The lock of a display cabinet has to be carried on the free edge of an undrilled, 4 mm thick glass door. Design the carrier. Distances run inward from the glass edge; heights are from the lock's axis, which lies at 11 mm.

- The cabinet's post is 5 mm beyond the edge.
- The lock case, 30 × 32 mm, lies on the carrier's outer face. Two studs on it, at 16 mm and ±11.5 mm high, are to be staked from behind until they fill 3.3 mm holes.
- A sliding bolt runs on that face.
- A sprung 2.5 mm ball must click home at two points 5 mm from the axis, 45° either side of upright.
- A rubber liner, 1 mm under the edge, makes the clamped glass 5.6 mm thick. A 1 mm plate inside is pushed by two M3 cone-point screws at 5 mm and ±11.5 mm high.
- The knob may be pulled with 100 N.
- Thieves must not reach the fixings when it is locked.
- 10,000 a year.

A U clamped over the edge needs no hole in the glass. It is die-cast in zinc, tapped, drilled and chrome plated.

The outer leg is 30 mm deep and 32 mm high, so it backs the whole lock case and gives the bolt a flat track. The inner leg needs only to hold the clamp screws and is 16 mm deep from the outside of the back, so it stops 12 mm in from the glass edge. Being inside the cabinet, those screws are out of reach when the door is locked. Both legs and the back are 3 mm thick, and the back clears the post by 1 mm.

The stud holes are countersunk on the glass side to 4.7 mm, so the staked heads fill them flush and clear the glass.

Two 120° dimples, 2.5 mm wide and 0.7 mm deep, catch the ball and leave 2.3 mm of metal under them. The inner leg leans outward by 1.2° to release the core.

The model, in FreeCAD:

```python
"""Lock saddle. z runs inward from its back: the glass edge is at z = 4, the lock's axis at z = 15. x runs up."""

from math import cos, radians, sin, tan

import FreeCAD as App
import Part
from FreeCAD import Vector

DRAFT = 0.6
BAR = 30
CLAMP_M = 3
CHANNEL_W, JAW, JAW_R = 13, 3, 0.6
LEAN = tan(radians(2 * DRAFT))  # the inner legs lean outward for draft
SHOE_L = 40
SADDLE_H = 16
CLAMP_AT, CLAMP_PITCH = 9, 23
CASE_W = 30
CASE_H = 32
RIVET_HOLE, RIVET_X, STAKE = 3.3, -5, 0.7
CRANK_R = 5
KEY_TURN = 90
DIMPLE_D = 2.5
DIMPLE_ANGLE = 120
CRANK_ANGLE = 90 + KEY_TURN / 2
DIMPLE_DEEP = DIMPLE_D / 2 / tan(radians(DIMPLE_ANGLE / 2))


def channel_room(inner_leg):
    """What the core takes out of a channel: the slot for the door, and the room over the inner leg."""
    y = CHANNEL_W / 2 - JAW
    outline = [(-y, JAW), (y + LEAN * JAW, JAW), (y + LEAN * inner_leg, inner_leg), (BAR, inner_leg), (BAR, 2 * BAR), (-y, 2 * BAR)]
    points = [Vector(-SHOE_L, py, pz) for py, pz in outline]
    room = Part.Face(Part.makePolygon(points + points[:1])).extrude(Vector(2 * SHOE_L, 0, 0))
    return room.makeFillet(JAW_R, [e for e in room.Edges if e.BoundBox.XLength > SHOE_L])


def channel(length, outer_leg, inner_leg):
    """Cast U that straddles the door: its back lies on z = 0, its inner leg (+y) is tapped for two clamp screws."""
    spread = LEAN * outer_leg
    sections = []
    for z, grow in [(0, 0), (outer_leg, spread)]:
        x = (length + grow) / 2
        y0, y1 = -CHANNEL_W / 2, CHANNEL_W / 2 + grow
        corners = [Vector(-x, y0, z), Vector(x, y0, z), Vector(x, y1, z), Vector(-x, y1, z)]
        sections.append(Part.makePolygon(corners + corners[:1]))
    cast = Part.makeLoft(sections, True)
    cast = cast.makeFillet(JAW_R, cast.Edges)
    clamp_holes = [
        Part.makeCylinder(CLAMP_M / 2, 2 * JAW, Vector(x, CHANNEL_W / 2 - JAW, CLAMP_AT), Vector(0, 1, 0))
        for x in (-CLAMP_PITCH / 2, CLAMP_PITCH / 2)
    ]
    return cast.cut(channel_room(inner_leg)).cut(clamp_holes)


saddle = channel(CASE_H, CASE_W, SADDLE_H)

# for the case's rivets, and for the detent ball at both ends of the key's turn
rivet_z = CASE_W / 2 - RIVET_X
for x in (-CLAMP_PITCH / 2, CLAMP_PITCH / 2):
    at = Vector(x, JAW - CHANNEL_W / 2, rivet_z)
    saddle = saddle.cut(Part.makeCylinder(RIVET_HOLE / 2, 2 * JAW, at, Vector(0, -1, 0)))
    saddle = saddle.cut(Part.makeCone(RIVET_HOLE / 2 + STAKE, RIVET_HOLE / 2, STAKE, at, Vector(0, -1, 0)))
dimples = []
for angle in (CRANK_ANGLE - KEY_TURN, CRANK_ANGLE):
    a = radians(angle)
    at = Vector(CRANK_R * sin(a), -CHANNEL_W / 2, CASE_W / 2 - CRANK_R * cos(a))
    dimples.append(Part.makeCone(DIMPLE_D / 2, 0, DIMPLE_DEEP, at, Vector(0, 1, 0)))

result = saddle.cut(dimples)
Part.show(result)
```
